- The sliding member of a gripper jaw: takes force from a pinion and hands it to the finger's adapter.
- Datum: x = 0 at the gripping plane, y = 0 and z = 0 at the middle and face of the adapter's joint, z into the housing.
- Carriages: two, 17 mm wide, faces at z = 8.3, centres at x = −25 and −1, y = −4.35; M2 threads 8 × 12 mm apart.
- Pinion: module 0.5, 24 teeth, 20 degrees, axis at y = 12.5, teeth from z = 3.3 to 9.3. It runs from x = 0 (shut) to x = −26 (open).
- Adapter: pocket 11.04 × 7.04 mm, 1.5 deep, centred at x = −13, with two M3 screws 6 mm apart. The joint passes a slot 7.8 mm wide in a cover that ends at z = 3.
- End walls: x = −38 when shut; x = 12 is the open stop.
- Worst loads, 45.5 mm below z = 0: 140 N along x, or 200 N along z at y = 12.5.
- Coolant mist, grease; 2 million cycles. 2,400 a year.

Teeth that run millions of times in coolant mist need a steel that hardens and resists rust, hence stainless 420. The piece is milled soft from both sides; then the teeth are cut and induction hardened, and the carriage seat is ground in one pass so that both carriages lie level.

The bar runs from x = −37.5 to 12. Its head meets the housing wall and is the open stop. It has 24 tooth gaps, from x = −31.4 to 4.7, so the pinion stays in mesh at both ends of travel.

A wing 37 mm long and 3 mm thick reaches over the carriages. At its root, 200 N × 16 mm = 3.2 N m gives about 58 MPa. A 1 mm lip locates the carriages sideways.

The tongue, 11 × 7 mm and 3.3 mm high, stands midway between the carriages, clear of their screw heads. It has two M3 threads 5.5 mm deep.

CAD program (build123d, mm):

```python
"""Rack jaw."""

import math
from build123d import *

UP = (Align.CENTER, Align.CENTER, Align.MIN)
DOWN = (Align.CENTER, Align.CENTER, Align.MAX)
PITCH = {2: 0.4, 2.5: 0.45, 3: 0.5, 10: 1}
CLEARANCE = {2: 2.4, 2.5: 2.9, 3: 3.4, 6: 6.6}
LEAD = 0.5  # gap between the bar's tail and the end wall when shut
JAW_TRAVEL = 26
MODULE, PINION_TEETH, PRESSURE_ANGLE, BACKLASH = 0.5, 24, 20, 0.04
PITCH_R = MODULE * PINION_TEETH / 2
RACK_PITCH = math.pi * MODULE
FACE_WIDTH = 6
RAIL_Y = 16.85
RAIL_COUNTERBORE_D = 4.2
GUIDE_SCREW = 2
CARRIAGE_W = 17
CARRIAGE_PITCH = 24
CARRIAGE_HOLES_X = 8
CARRIAGE_HOLES_Y = 12
TONGUE_X, TONGUE_Y = -JAW_TRAVEL / 2, 12.5  # x is midway between the carriages; y is the way from the tongue's middle to the pinion's axis
TONGUE_L, TONGUE_W, TONGUE_H, TONGUE_CORNER = 11, 7, 3.3, 2.2
RACK_GAPS = range(-20, 4)  # tooth gaps, in pitches from the gripping face
RACK_LINE = TONGUE_Y - PITCH_R
RACK_SEAT = 8.3  # the carriages lie here, against a lip
RACK_H = TONGUE_H + FACE_WIDTH
CARRIAGE_Y = TONGUE_Y - RAIL_Y
RACK_LIP_Y = CARRIAGE_Y + CARRIAGE_W / 2
WING_T, WING_L, WING_FILLET, ROOT_FILLET = 3, 37, 2.2, 0.5
ADAPTER_SCREW, ADAPTER_SCREW_PITCH, ADAPTER_THREAD = 3, 6, 5.5
POCKET_L = 76
POCKET_W = 52
RACK_TAIL, RACK_HEAD = LEAD - POCKET_L / 2, POCKET_L / 2 - JAW_TRAVEL


def grid(dx, dy, x=0, y=0):
    """The four corners of a hole pattern."""
    return [(x + i * dx / 2, y + j * dy / 2) for i, j in ((1, 1), (-1, 1), (-1, -1), (1, -1))]


CARRIAGES_X = [TONGUE_X - CARRIAGE_PITCH / 2, TONGUE_X + CARRIAGE_PITCH / 2]
CARRIAGE_SCREWS = [place for x in CARRIAGES_X for place in grid(CARRIAGE_HOLES_X, CARRIAGE_HOLES_Y, x, CARRIAGE_Y)]
ADAPTER_SCREWS_X = [TONGUE_X - ADAPTER_SCREW_PITCH / 2, TONGUE_X + ADAPTER_SCREW_PITCH / 2]


def tapped_hole(size, depth):
    """A blind thread from z = 0 down, with the tap drill two pitches deeper."""
    with BuildPart() as hole:
        Cylinder(size / 2, depth, align=DOWN)
        Cylinder((size - PITCH[size]) / 2, depth + 2 * PITCH[size], align=DOWN)
    return hole.part


def underside(z):
    """A plane at that height that looks down, for holes that are drilled from below."""
    return Plane((0, 0, z), x_dir=(1, 0, 0), z_dir=(0, 0, -1))


def rack_outline():
    """A rack jaw from above, before its teeth are cut. The wing lies on the carriages, and the bar's head meets the pocket's wall when the jaw is fully open."""
    tail, head = TONGUE_X - WING_L / 2, TONGUE_X + WING_L / 2
    back, front, tip = -TONGUE_W / 2, RACK_LINE + MODULE, RACK_LIP_Y - CARRIAGE_W
    with BuildSketch() as outline:
        Polygon((RACK_TAIL, front), (RACK_TAIL, back), (tail, back), (tail, tip), (head, tip), (head, back), (RACK_HEAD, back), (RACK_HEAD, front), align=None)
        fillet([outline.vertices().sort_by_distance((x, y, 0))[0] for x in (tail, head) for y in (back, tip)], WING_FILLET)
    return outline.sketch


def bar_outline():
    """The part of a rack jaw that carries the teeth."""
    with BuildSketch() as outline:
        with Locations((RACK_TAIL, -TONGUE_W / 2)):
            Rectangle(RACK_HEAD - RACK_TAIL, TONGUE_W / 2 + RACK_LINE + MODULE, align=Align.MIN)
    return outline.sketch


def step_round(island, height):
    """All that lies round an outline from z = 0 up to a step, with a fillet at the step's root."""
    with BuildPart() as step:
        Box(2 * POCKET_L, POCKET_W, height, align=UP)
        extrude(island, height, dir=(0, 0, 1), mode=Mode.SUBTRACT)
        fillet(step.faces().sort_by(Axis.Z)[-1].inner_wires()[0].edges(), ROOT_FILLET)
    return step.part


def tongue_outline(play=0):
    with BuildSketch() as outline:
        with Locations((TONGUE_X, 0)):
            RectangleRounded(TONGUE_L + play, TONGUE_W + play, TONGUE_CORNER + play / 2)
    return outline.sketch


flank = math.tan(math.radians(PRESSURE_ANGLE))
half_gap, tip, root = (RACK_PITCH / 2 + BACKLASH) / 2, MODULE, -1.25 * MODULE
with BuildPart() as jaw:
    extrude(rack_outline(), RACK_H, dir=(0, 0, 1))
    add(step_round(bar_outline(), RACK_SEAT - WING_T), mode=Mode.SUBTRACT)
    add(step_round(tongue_outline(), TONGUE_H), mode=Mode.SUBTRACT)
    with Locations((0, RACK_LIP_Y, RACK_SEAT)):  # seat for the carriages
        Box(2 * POCKET_L, 2 * CARRIAGE_W, FACE_WIDTH, align=(Align.CENTER, Align.MAX, Align.MIN), mode=Mode.SUBTRACT)
    with BuildSketch(Plane.XY.offset(TONGUE_H)):
        with Locations([(k * RACK_PITCH, RACK_LINE) for k in RACK_GAPS]):
            Polygon(*[(side * (half_gap + y * flank), y) for side, y in ((1, root), (1, tip), (-1, tip), (-1, root))], align=None)
    extrude(amount=FACE_WIDTH, mode=Mode.SUBTRACT)
    with Locations(CARRIAGE_SCREWS):
        Cylinder(CLEARANCE[GUIDE_SCREW] / 2, RACK_SEAT, align=UP, mode=Mode.SUBTRACT)
        Cylinder(RAIL_COUNTERBORE_D / 2, RACK_SEAT - WING_T, align=UP, mode=Mode.SUBTRACT)
    with Locations(underside(0)), Locations([(x, 0) for x in ADAPTER_SCREWS_X]):
        add(tapped_hole(ADAPTER_SCREW, ADAPTER_THREAD), mode=Mode.SUBTRACT)

result = jaw.part
```
